This piece keeps the four propellers of a palm-sized toy quadcopter off walls and carries the top of its body; 200,000 are needed a year. From a datum on the floor midway between the rotors (x left, y to the tail, z up), the rotor axes stand at (±38, ±30); the blades sweep a radius of 22 mm between z = 25 and 28.5, and a hub must be able to rise to z = 33.1 when a propeller is changed. Below, two struts per rotor end 25 mm from its axis, 63° either side of the outward diagonal, in tenons 2.2 × 1.2 × 3.2 mm with a barbed clip beside each, on a plane that crosses the axis at z = 23.7 and falls 2° sideways, along x away from the middle; two 1.4 mm screws come up at (±19.8, 0, 24.4), a cover 80 × 42 mm stands on top at z = 30.2, and a wall bump puts 20 N sideways on the outside. A third 1.4 mm screw comes up through the deck at (0, 35.5) into the cover, its head at z = 29.2. A battery 22.7 mm wide slides in from the tail, with its top at z = 26.25. The nose takes a visor in a gap 19 mm wide, from z = 26.2 up (28.3 in the middle), and half of a 3.2 mm lamp that points forward at x = -4.6, z = 24.4. The electronics stand up through the middle.

The bump decides the form. A plain ring of 25.5 mm radius would see about 20 × 25.5/π = 162 N mm. Even a solid band 8 × 1.8 mm would reach 38 MPa, above the yield of polypropylene, which I want for its toughness. So each ring gets a cage whose bars work as spokes, and a deck joins all four rings in one moulding.

The bore of 23.7 mm radius leaves 1.7 mm to the blade tips. The cage's underside is at z = 33.7 over the axis, so a new hub passes under it.

Bosses inside the rings hold sockets about 0.04 mm tight on the tenons. Of three slots low in each ring, the outer two give the clips their sill. The slots open along the diagonals, so four slides form them all. The deck's middle is open, so I span it with an arch 3 mm wide that ties the waist and takes the sprue, and the plastic reaches all four rings evenly.

The part in CadQuery (millimetres):

```python
"""Guard."""

from math import atan2, cos, radians, sin, sqrt, tan
import cadquery as cq

WALL = 1
DRAFT = 1
BLADE_DRAFT = 0.7  # on ribs, pins and blades of the moulds
PLAY = 0.1
ROTOR_X, ROTOR_Y = 38, 30
OUTWARD = -45
BORE_R, BORE_FOOT_R, BORE_STRAIGHT_Z = 23.7, 23.78, 29
FLARE = [(23.4, 30.7), (24.55, 28.8), (24.85, 22.9)]  # under its lip the ring's wall is thinner
SOCKET_RIB_W, SOCKET_BOSS_R = 3.6, 26.3
RING_R, RING_TOP_R, RING_FOOT_R = 26.4, 24.5, 25.8
RING_FOOT_Z, RING_Z, RING_TOP_Z = 23.7, 28.4, 31.8
RING_TILT = 2  # rings and cages fall toward the outside
SLOT_Z, SLOT_H, SLOT_R = 26.5, 3, 0.8
SLOT_MID, SLOT_FROM, SLOT_TO = 6.7, 9.3, 22.2  # measured across the diagonal
STRUT_SPREAD = 63
TENON_R = 25
TENON_W = 2.2
TENON_T = 1.2
TENON_L = 3.2
TENON_TIGHT = 0.04
SOCKET_LEAD = 0.25
CAGE_Z, CAGE_KNEE_R, CAGE_DEPTH, CAGE_DRAFT = 35, 17.5, 1.25, 3
HOOP_R, HOOP_W = 13.5, 0.9
SPOKE_W, SPOKE_SPREAD = 2.4, 107
TWIN_W, TWIN_GAP, TWIN_START = 2, 2.8, 0.6
STAY_W, STAY_SPREAD = 0.9, 59
DECK_Z, COLLAR_PARTING_Z, SPLIT_Z = 30.2, 29, 24.4
WAIST_X, WAIST_R = 22.8, 8
NOSE_CENTRE_Y, NOSE_R, NOSE_FOOT_R = 19.6, 59.8, 57.7
COLLAR_X = 13.8
TAIL_CENTRE_Y, TAIL_R = 9.4, 30
FAIRING_R, FAIRING_DROP, FAIRING_Y, FAIRING_SLOPE = 32, 1.3, -4.5, 30
OPENING_X, SHELF_Y = 18, 28
ARCH_W, ARCH_T, ARCH_Z, ARCH_FLAT, ARCH_FOOT_X = 3, 1.4, 35.7, 2, 16.9  # it ties the waist together and feeds the mould from the middle
RAIL_X, MOUTH_X = 4.5, 13.2  # the battery's roof under the tail, and its mouth
VISOR_W = 19
VISOR_Z = 26.2
VISOR_SIDE_DRAFT = 5
VISOR_NOTCH_W, VISOR_NOTCH_TOP_W, VISOR_NOTCH_Z = 12, 7.5, 28.3
COVER_PLAN = [(0, -40.4, 0), (12.2, -39.2, 1), (12.3, -30, 0), (13, -22, 0), (14, -15.2, 0), (15.9, -9.5, 0), (18.8, -4.7, 0),
              (20.7, -0.3, 0), (20.5, 3.7, 0), (18, 7.6, 0), (15.5, 12.8, 0), (13.6, 21.5, 0), (12.6, 30, 0), (12.5, 36.9, 1), (0, 39.6, 0)]
SEAM = 0.2
SCREW_SHORT = 5
PILOT_D = 1.1
CLEAR_D = 1.6
BOSS_D = 3.2
TIP_ROOM = 0.5
WAIST_SCREWS = [(19.8, 0), (-19.8, 0)]
TAIL_SCREW = (0, 35.5)
BAY_LEAD = 0.5
BRIDGE_Z = 26.5
RIB_T = 0.9
LAMP_X, LAMP_BACK_Y, LAMP_D, LAMP_L = -4.6, -36.1, 3.2, 3.2

SLOT_ROLL = RING_TILT * cos(radians(OUTWARD))  # the slots follow the ring's tilt, but open level
STRUT_ANGLES = (OUTWARD - STRUT_SPREAD, OUTWARD + STRUT_SPREAD)


def turned(shape, angle):
    return shape.rotate((0, 0, 0), (0, 0, 1), angle)


def tilted(shape):
    return shape.rotate((0, 0, RING_Z), (0, 1, RING_Z), RING_TILT)


def at_rotors(shape):
    """A shape drawn about the front left rotor's axis, at all four rotors."""
    front = shape.translate((ROTOR_X, -ROTOR_Y, 0))
    left = front.union(front.mirror("XZ"))
    return left.union(left.mirror("YZ"))


def revolved(points, y=0, angle=360):
    """A profile of radii and heights, turned about the upright axis at y."""
    return cq.Workplane("XZ", origin=(0, y, 0)).polyline(points).close().revolve(angle, (0, 0), (0, 1))


def rib(x, y, width, length, z0, z1, draft=BLADE_DRAFT):
    """A block that has its full size at z0 and narrows toward z1."""
    return cq.Workplane("XY", origin=(x, y, z0)).rect(width, length).extrude(z1 - z0, taper=draft)


def post(x, y, diameter, z0, z1, draft=BLADE_DRAFT):
    """A round boss that has the given diameter at its end z1 and widens toward its root z0."""
    root = diameter / 2 + abs(z1 - z0) * tan(radians(draft))
    return cq.Workplane("XY", origin=(x, y, z0)).circle(root).extrude(z1 - z0, taper=draft)


def pilot(x, y, z, depth):
    """The hole for a screw that enters at z and goes up, with its lead-in."""
    lead = cq.Solid.makeCone(CLEAR_D / 2, PILOT_D / 2, 0.3, cq.Vector(x, y, z), cq.Vector(0, 0, 1))
    return cq.Workplane("XY", origin=(x, y, z)).circle(PILOT_D / 2).extrude(depth + TIP_ROOM).union(cq.Workplane(obj=lead))


def symmetric(half, inset, z):
    """The corners of an anticlockwise outline, given by one half, moved inward."""
    ring = half + [(-x, y, corner) for x, y, corner in half[::-1] if x]
    moved = []
    for before, (x, y, corner), after in zip(ring[-1:] + ring[:-1], ring, ring[1:] + ring[:1]):
        a = cq.Vector(before[1] - y, x - before[0], 0).normalized()
        b = cq.Vector(y - after[1], after[0] - x, 0).normalized()
        moved.append((cq.Vector(x, y, z) + (a + b) * (inset / (1 + a.dot(b))), corner))
    return moved


def outline(half, inset, z):
    """A symmetric outline: arcs and splines run from corner to corner."""
    ring = symmetric(half, inset, z)
    corners = [k for k, (_, corner) in enumerate(ring) if corner]
    edges = []
    for start, end in zip(corners, corners[1:] + [corners[0] + len(ring)]):
        run = [ring[k % len(ring)][0] for k in range(start, end + 1)]
        edges.append(cq.Edge.makeThreePointArc(*run) if len(run) == 3 else cq.Edge.makeSpline(run))
    return cq.Wire.assembleEdges(edges)


def cover_prism(inset, z0=DECK_Z, height=12):
    lean = height * tan(radians(DRAFT))
    ends = [outline(COVER_PLAN, inset + more, z) for more, z in ((0, z0), (lean, z0 + height))]
    return cq.Workplane(obj=cq.Solid.makeLoft(ends, True))


def nose_cone():
    """All that lies behind the leaning face of the nose."""
    return revolved([(0, SPLIT_Z - 1), (NOSE_FOOT_R, SPLIT_Z - 1), (NOSE_FOOT_R, SPLIT_Z), (NOSE_R, COLLAR_PARTING_Z),
                     (NOSE_R, DECK_Z + 1), (0, DECK_Z + 1)], NOSE_CENTRE_Y)


def socket_ribs(width=SOCKET_RIB_W):
    one, other = [turned(rib(TENON_R, 0, 6, width + 0.1, RING_TOP_Z + 1, RING_FOOT_Z - 2), angle) for angle in STRUT_ANGLES]
    return one.union(other)


def ring_bore():
    """The room inside a ring. Two ribs stand in it where the struts plug in."""
    flare = revolved([(0, FLARE[0][1]), (0, FLARE[-1][1]), *FLARE[::-1]])
    bore = revolved([(0, RING_FOOT_Z - 1.2), (BORE_FOOT_R, RING_FOOT_Z - 1.2), (BORE_R, BORE_STRAIGHT_Z), (BORE_R, CAGE_Z), (0, CAGE_Z)])
    return tilted(flare).cut(socket_ribs()).union(bore)


def cage_dome(depth):
    """What lies under the cage's top face, lowered by depth."""
    rim = (BORE_R + RING_TOP_R) / 2
    dome = revolved([(0, RING_Z - 2), (rim, RING_Z - 2), (rim, RING_TOP_Z - 0.2 - depth), (CAGE_KNEE_R, CAGE_Z - depth), (0, CAGE_Z - depth)])
    return dome.edges(cq.selectors.RadiusNthSelector(0)).fillet(5)


def cage():
    base, top = RING_TOP_Z - CAGE_DEPTH - 0.5, CAGE_Z + 0.5
    flare = (CAGE_Z - CAGE_DEPTH - base) * tan(radians(CAGE_DRAFT))
    slim = CAGE_DEPTH * tan(radians(CAGE_DRAFT))
    # two broad spokes and three thin stays
    spoke = rib(RING_R / 2, 0, RING_R, SPOKE_W + 2 * flare, base, top, CAGE_DRAFT)
    stay = rib((HOOP_R + RING_R) / 2, 0, RING_R - HOOP_R, STAY_W + 2 * flare, base, top, CAGE_DRAFT)
    bars = turned(spoke, -SPOKE_SPREAD).union(turned(spoke, SPOKE_SPREAD))
    for angle in (-STAY_SPREAD, STAY_SPREAD, 180):
        bars = bars.union(turned(stay, angle))
    # the doubled spoke
    width = TWIN_GAP + 2 * (TWIN_W + flare)
    twin = cq.Workplane("XY", origin=(TWIN_START + RING_R / 2, 0, base)).slot2D(RING_R + width, width).extrude(top - base, taper=CAGE_DRAFT)
    bars = bars.union(twin).intersect(cage_dome(0)).cut(cage_dome(CAGE_DEPTH))
    # the hoop, open where the doubled spoke crosses it
    hoop = revolved([(HOOP_R - HOOP_W / 2, CAGE_Z - CAGE_DEPTH), (HOOP_R + HOOP_W / 2, CAGE_Z - CAGE_DEPTH),
                     (HOOP_R + HOOP_W / 2 - slim, CAGE_Z), (HOOP_R - HOOP_W / 2 + slim, CAGE_Z)])
    width = TWIN_GAP + 3 * slim
    gap = cq.Workplane("XY", origin=(TWIN_START + RING_R / 2, 0, top)).slot2D(RING_R + width, width).extrude(base - top, taper=CAGE_DRAFT)
    return tilted(turned(bars.union(hoop).cut(gap), OUTWARD))


def slot_blades(reach):
    """The three slots in the outer third of a ring, drawn out along the diagonal as far as reach."""
    start = sqrt(FLARE[1][0] ** 2 - SLOT_TO**2)
    side = (SLOT_FROM + SLOT_TO) / 2
    grow = 2 * (reach - BORE_R) * tan(radians(BLADE_DRAFT))
    slots = (
        cq.Sketch()
        .push([(0, SLOT_Z)])
        .rect(2 * SLOT_MID + grow, SLOT_H + grow)
        .push([(side, SLOT_Z), (-side, SLOT_Z)])
        .rect(SLOT_TO - SLOT_FROM + grow, SLOT_H + grow)
        .reset()
        .vertices()
        .fillet(SLOT_R + grow / 2)
    )
    blades = cq.Workplane("YZ", origin=(reach, 0, 0)).placeSketch(slots).extrude(start - reach, taper=BLADE_DRAFT)
    blades = turned(blades.rotate((0, 0, RING_Z), (1, 0, RING_Z), -SLOT_ROLL), OUTWARD)
    return blades.translate((0, 0, -BORE_R * tan(radians(SLOT_ROLL)))).cut(socket_ribs())


def socket():
    """For a strut's tenon, with a lead-in all round"""
    w, t = TENON_W + PLAY, TENON_T - TENON_TIGHT
    hole = rib(TENON_R, 0, t + 0.02, w, 0, TENON_L + 0.3, 0.5)
    return hole.union(rib(TENON_R, 0, t + 2 * SOCKET_LEAD + 0.3, w + 2 * SOCKET_LEAD + 0.3, -0.25, 0.55, 30))


def belly(x, z):
    """The middle of the arc that leaves the ring's widest line upright and ends at x, z."""
    dx, dz = RING_R - x, z - RING_Z
    r = (dx**2 + dz**2) / (2 * dx)
    half = atan2(dz, r - dx) / 2
    return RING_R - r + r * cos(half), RING_Z + r * sin(half)


def ring():
    band = (
        cq.Workplane("XZ")
        .moveTo(BORE_R - 1, RING_FOOT_Z)
        .lineTo(RING_FOOT_R, RING_FOOT_Z)
        .threePointArc(belly(RING_FOOT_R, RING_FOOT_Z), (RING_R, RING_Z))
        .threePointArc(belly(RING_TOP_R, RING_TOP_Z), (RING_TOP_R, RING_TOP_Z))
        .lineTo(BORE_R - 1, RING_TOP_Z)
        .close()
        .revolve(360, (0, 0), (0, 1))
    )
    part = tilted(band).cut(slot_blades(RING_R + 2))
    # bosses and sockets for the two struts
    above_foot = tilted(cq.Workplane("XY", origin=(0, 0, RING_FOOT_Z)).circle(RING_R + 5).extrude(15))
    for angle in STRUT_ANGLES:
        z = RING_FOOT_Z - TENON_R * cos(radians(angle)) * tan(radians(RING_TILT))
        web = turned(rib(TENON_R, 0, 6, SOCKET_RIB_W - 0.1, RING_TOP_Z + 1, RING_FOOT_Z - 2), angle)
        boss = post(0, 0, 2 * SOCKET_BOSS_R - 0.1, z + RING_Z - RING_FOOT_Z, z - 1, 0.6)
        part = part.union(web.intersect(boss).intersect(above_foot))
        part = part.cut(turned(socket(), angle).translate((0, 0, z)))
    return part


def collar(inset, z, height, draft=0):
    """Nose, waists and tail of the deck; its other edges run out in the rings."""
    base = cq.Workplane("XY", origin=(0, 0, z))
    side = WAIST_X + 6
    peak = ROTOR_Y + 6 * side / (side - COLLAR_X)
    middle = base.polyline([(side, -ROTOR_Y), (side, ROTOR_Y), (0, peak), (-side, ROTOR_Y), (-side, -ROTOR_Y), (0, -peak)]).close().extrude(height, taper=draft)
    ends = rib(0, 0, 2 * COLLAR_X, 2 * (ROTOR_Y + 12), z, z + height, draft)
    waists = (
        cq.Workplane("XY", origin=(0, 0, z))
        .pushPoints([(WAIST_X + WAIST_R, 0), (-WAIST_X - WAIST_R, 0)])
        .circle(WAIST_R + inset)
        .extrude(height, taper=-draft)
    )
    tail = cq.Workplane("XY", origin=(0, TAIL_CENTRE_Y, z)).circle(TAIL_R - inset).extrude(height, taper=draft)
    behind = cq.Workplane("XY", origin=(0, ROTOR_Y + 10, z)).rect(2 * ROTOR_X, 20).extrude(height).cut(tail)
    return middle.union(ends).cut(waists).cut(behind)


def deck_room():
    """The room between the rings, under the deck."""
    height = DECK_Z - WALL - SPLIT_Z
    rotors = (
        cq.Workplane("XY", origin=(0, 0, SPLIT_Z))
        .rarray(2 * ROTOR_X, 2 * ROTOR_Y, 2, 2)
        .circle(RING_R + PLAY)
        .extrude(height, taper=-BLADE_DRAFT)
    )
    nose = cq.Workplane("XY", origin=(0, NOSE_CENTRE_Y, SPLIT_Z)).circle(NOSE_FOOT_R - WALL + PLAY).extrude(height, taper=BLADE_DRAFT)
    return collar(WALL, SPLIT_Z, height, BLADE_DRAFT).cut(rotors).intersect(nose)


def visor_shape(z1):
    """The visor's outline, drawn through the nose from front to back."""
    top = VISOR_W / 2 + (z1 - DECK_Z) * tan(radians(VISOR_SIDE_DRAFT))
    foot = VISOR_W / 2 - (DECK_Z - VISOR_Z) * tan(radians(VISOR_SIDE_DRAFT))
    half = [(VISOR_NOTCH_TOP_W / 2, VISOR_NOTCH_Z), (VISOR_NOTCH_W / 2, VISOR_Z), (foot, VISOR_Z), (top, z1)]
    front = cq.Workplane("XZ", origin=(0, NOSE_CENTRE_Y - NOSE_R - 1, 0))
    return front.polyline(half + [(-x, z) for x, z in half[::-1]]).close().extrude(-6.5)


def arch_line(drop):
    """The top of the arch across the waist, or a line that far under it."""
    half = [(ARCH_FLAT, ARCH_Z - drop), (ARCH_FOOT_X - 2.2 - drop / 3, DECK_Z + 1.8 - drop), (ARCH_FOOT_X - drop / 3, DECK_Z - min(drop, WALL))]
    return [(-x, z) for x, z in half[::-1]] + half


def lamp_notch():
    return cq.Workplane("XZ", origin=(LAMP_X, LAMP_BACK_Y + PLAY, SPLIT_Z)).circle(LAMP_D / 2 + PLAY).extrude(LAMP_L)


def make_fairings():
    """The front rings run out into the deck."""
    fairing = revolved([(BORE_R - 1, DECK_Z - 0.8), (FAIRING_R, DECK_Z - 0.8), (FAIRING_R, RING_TOP_Z - FAIRING_DROP), (RING_TOP_R, RING_TOP_Z),
                        (BORE_R - 1, RING_TOP_Z)])
    front = tilted(fairing).translate((ROTOR_X, -ROTOR_Y, 0))
    rise = 3
    slope = (
        cq.Workplane("YZ")
        .polyline([(-ROTOR_Y, DECK_Z), (FAIRING_Y, DECK_Z), (FAIRING_Y - rise / tan(radians(FAIRING_SLOPE)), DECK_Z + rise), (-ROTOR_Y, DECK_Z + rise)])
        .close()
        .extrude(ROTOR_X, both=True)
    )
    return front.union(front.mirror("YZ")).intersect(slope).intersect(collar(0.1, DECK_Z - 1, 5))


def make_guard():
    # the deck and its collar
    guard = collar(0, COLLAR_PARTING_Z, SPLIT_Z - COLLAR_PARTING_Z, DRAFT)
    guard = guard.union(collar(0, COLLAR_PARTING_Z, DECK_Z - COLLAR_PARTING_Z))
    guard = guard.intersect(nose_cone()).cut(deck_room()).cut(lamp_notch())
    # two rails roof the battery; its mouth is flared at the top, and the rings flare it at the sides
    tail = TAIL_CENTRE_Y + TAIL_R
    for side in (1, -1):
        guard = guard.union(rib(side * RAIL_X, (SHELF_Y + tail) / 2 - 0.2, RIB_T + 0.1, tail - SHELF_Y - 1.2, DECK_Z - WALL / 2, BRIDGE_Z))
    guard = guard.cut(rib(0, ROTOR_Y + 9, 2 * MOUTH_X, 10, SPLIT_Z - 1, BRIDGE_Z))
    guard = guard.cut(revolved([(TAIL_R - BAY_LEAD - 0.15, BRIDGE_Z - 0.1), (TAIL_R + 0.1, BRIDGE_Z - 0.1), (TAIL_R + 0.1, BRIDGE_Z + BAY_LEAD + 0.15)],
                               TAIL_CENTRE_Y, 180))
    # rings
    guard = guard.union(at_rotors(ring())).union(make_fairings())
    guard = guard.cut(at_rotors(ring_bore())).union(at_rotors(cage()))
    # the cover's seat, and the opening under it
    guard = guard.cut(cover_prism(-SEAM))
    z = DECK_Z - WALL - PLAY
    height = WALL + 2 * PLAY
    opening = (
        cq.Workplane("XY")
        .add(outline(COVER_PLAN, 1.5, z))
        .toPending()
        .extrude(height)
        .intersect(cq.Workplane("XY", origin=(0, SHELF_Y - 40, z)).box(2 * OPENING_X, 80, 10))
        .intersect(cq.Workplane("XY", origin=(0, NOSE_CENTRE_Y, z - 1)).circle(NOSE_FOOT_R - WALL + 2 * PLAY).extrude(height + 2))
    )
    guard = guard.cut(opening).cut(visor_shape(DECK_Z + 1))
    # the arch
    foot = [(OPENING_X + 1, DECK_Z), (OPENING_X + 1, DECK_Z - WALL)]
    arch = [*arch_line(0), *foot, *arch_line(ARCH_T)[::-1], *[(-x, z) for x, z in foot[::-1]]]
    guard = guard.union(cq.Workplane("XZ").polyline(arch).close().extrude(ARCH_W / 2, both=True))
    # screw bosses and the tail screw's hole
    for x, y in WAIST_SCREWS:
        guard = guard.union(post(x, y, BOSS_D - 0.1, DECK_Z - WALL / 2, SPLIT_Z))
        guard = guard.union(rib(x / abs(x) * (WAIST_X - 1.5), y, 2.4, BOSS_D - 0.7, DECK_Z - WALL / 2, SPLIT_Z))
        guard = guard.cut(pilot(x, y, SPLIT_Z, SCREW_SHORT - WALL))
    return guard.cut(post(*TAIL_SCREW, CLEAR_D, DECK_Z - 2 * WALL, DECK_Z + WALL, 0))


result = make_guard()
```
